Design the driven gear of a quadcopter's rotor; 200,000 are needed a year. It meshes with a brass pinion of 12 teeth, module 0.4, 20 degrees and profile shift +0.35, at centres of 17.8 mm, and turns 6.42 times slower, at up to 5,600 rpm and 54 mN m. Taking the top of the shaft's upper bearing as zero, the pinion's teeth span 0.5 to 5.5 mm. The bearing's inner ring is 4.4 mm across, and nothing may rub on the outer one. The steel shaft is 3 mm up to 0.7 mm, then 3.1 mm with a knurl, and has a collar whose underside lies at 17.8 mm. The gear goes on from below. It gets a little grease and open air.

Twelve teeth times 6.42 gives 77, with a shift of -0.35 to keep the centres at 17.8 mm. Acetal runs quietly on brass with little grease, and moulding forms all the teeth at once.

The pinion's tooth force is 8.4 / 2.4 = 3.5 N with losses taken off. On a face of 4 mm that is about 3.5 / (4 x 0.4 x 0.42) = 5 MPa at the tooth root, modest for acetal.

A 1.3 mm web and a rim of about 1.2 mm keep the sections thin and much alike, which helps the toothed ring to shrink evenly. Six holes of 5.8 mm pierce the web and work against that: they come within about 2 mm of the rim, which shrinks differently beside them than between them. The teeth have only 0.1 mm of room at their tips, so the ring's run-out must be measured on the first mouldings and kept well below that.

The hub is 16.8 mm tall from the gear's lower face, because it stops against the collar. Its bore is 3.02 mm over the lower part: it slides over the journal and grips the knurl by 0.08 mm. Above that it opens out, which shortens the press. A 4.3 mm boss underneath faces only the inner ring, with 0.15 mm of play.

CAD program (FreeCAD, mm):

```python
"""Main gear. Pressed on to the shaft's knurl from below, until its hub meets the collar.

z = 0 is the gear's lower face, 1 mm above the top of the shaft's upper bearing.
"""

import math
import FreeCAD as App
import Part
from FreeCAD import Vector

RIB_DRAFT = 0.7
PROP_Z = 155.5
KEY_Z = PROP_Z - 0.2
MODULE = 0.4
WHEEL_TEETH = 77
SHIFT = 0.35
BACKLASH = 0.05
GEAR_Z = 138.5
GEAR_WIDTH = 4
GEAR_HUB = 6.4
BEARING_BORE = 3
BEARING_WIDTH = 4
BEARING_RING = 4.4
BEARING_Z = (111.5, 133.5)
KNURL_LENGTH = 8
END_PLAY = 0.15


def slope(degrees):
    return math.tan(math.radians(degrees))


def polar(r, degrees, z=0):
    return Vector(r * math.cos(math.radians(degrees)), r * math.sin(math.radians(degrees)), z)


def pin(d, tip, root, draft=RIB_DRAFT):
    """A drafted boss or cored hole along z: d across at the height tip, wider toward root."""
    height = abs(root - tip)
    base, direction = Vector(0, 0, tip), Vector(0, 0, 1 if root > tip else -1)
    if draft:
        return Part.makeCone(d / 2, d / 2 + height * slope(draft), height, base, direction)
    return Part.makeCylinder(d / 2, height, base, direction)


def gear_radii(teeth, shift):
    """Root and tip."""
    return MODULE * (teeth / 2 + shift - 1.25), MODULE * (teeth / 2 + shift + 1)


def gear_outline(teeth, shift, first):
    """Involute teeth of 20 degrees; the first is centred on that angle."""
    pressure, pitch_r = math.radians(20), MODULE * teeth / 2
    base, (root, tip) = pitch_r * math.cos(pressure), gear_radii(teeth, shift)
    involute = lambda a: math.tan(a) - a
    thick = MODULE * (math.pi / 2 + 2 * shift * math.tan(pressure)) - BACKLASH
    half = lambda r: math.degrees(thick / (2 * pitch_r) + involute(pressure) - involute(math.acos(base / r)))
    middle = (root + tip) / 2
    tooth = [
        [(r, -half(r)) for r in (root, middle, tip)],
        [(tip, side * half(tip)) for side in (-1, 0, 1)],
        [(r, half(r)) for r in (tip, middle, root)],
        [(root, half(root)), (root, 180 / teeth), (root, 360 / teeth - half(root))],
    ]
    edges = []
    for k in range(teeth):
        turn = first + 360 * k / teeth
        for arc in tooth:
            edges.append(Part.Arc(*[polar(r, turn + a) for r, a in arc]).toShape())
    return Part.Face(Part.Wire(edges))


rim, web, top = 2 * gear_radii(WHEEL_TEETH, -SHIFT)[0] - 2.4, 1.3, KEY_Z - GEAR_Z
gear = gear_outline(WHEEL_TEETH, -SHIFT, 180 + 180 / WHEEL_TEETH).extrude(Vector(0, 0, GEAR_WIDTH))
gear = gear.cut(pin(rim, (GEAR_WIDTH - web) / 2, -1, 3))
gear = gear.cut(pin(rim, (GEAR_WIDTH + web) / 2, GEAR_WIDTH + 1, 3))
gear = gear.fuse(pin(GEAR_HUB, top, GEAR_WIDTH / 2))
gear = gear.fuse(pin(GEAR_HUB + 0.3, 0, GEAR_WIDTH / 2, 3))
gear = gear.fuse(pin(BEARING_RING - 0.1, BEARING_Z[1] + BEARING_WIDTH + END_PLAY - GEAR_Z, 0, 2))  # bears on the inner ring only
gear = gear.removeSplitter()
for k in range(6):
    gear = gear.cut(Part.makeCylinder(2.9, 3 * GEAR_WIDTH, polar(8.6, 60 * k, -1.5 * GEAR_WIDTH)))
gear = gear.cut(pin(BEARING_BORE + 0.02, -2, KNURL_LENGTH, 0))  # slides over the journal, and is 0.08 tight on the knurl
gear = gear.cut(pin(BEARING_BORE + 0.02, KNURL_LENGTH, KNURL_LENGTH + 0.5, 15))
gear = gear.cut(pin(BEARING_BORE + 0.28, KNURL_LENGTH + 0.49, top + 1))

result = gear.removeSplitter()
Part.show(result)
```
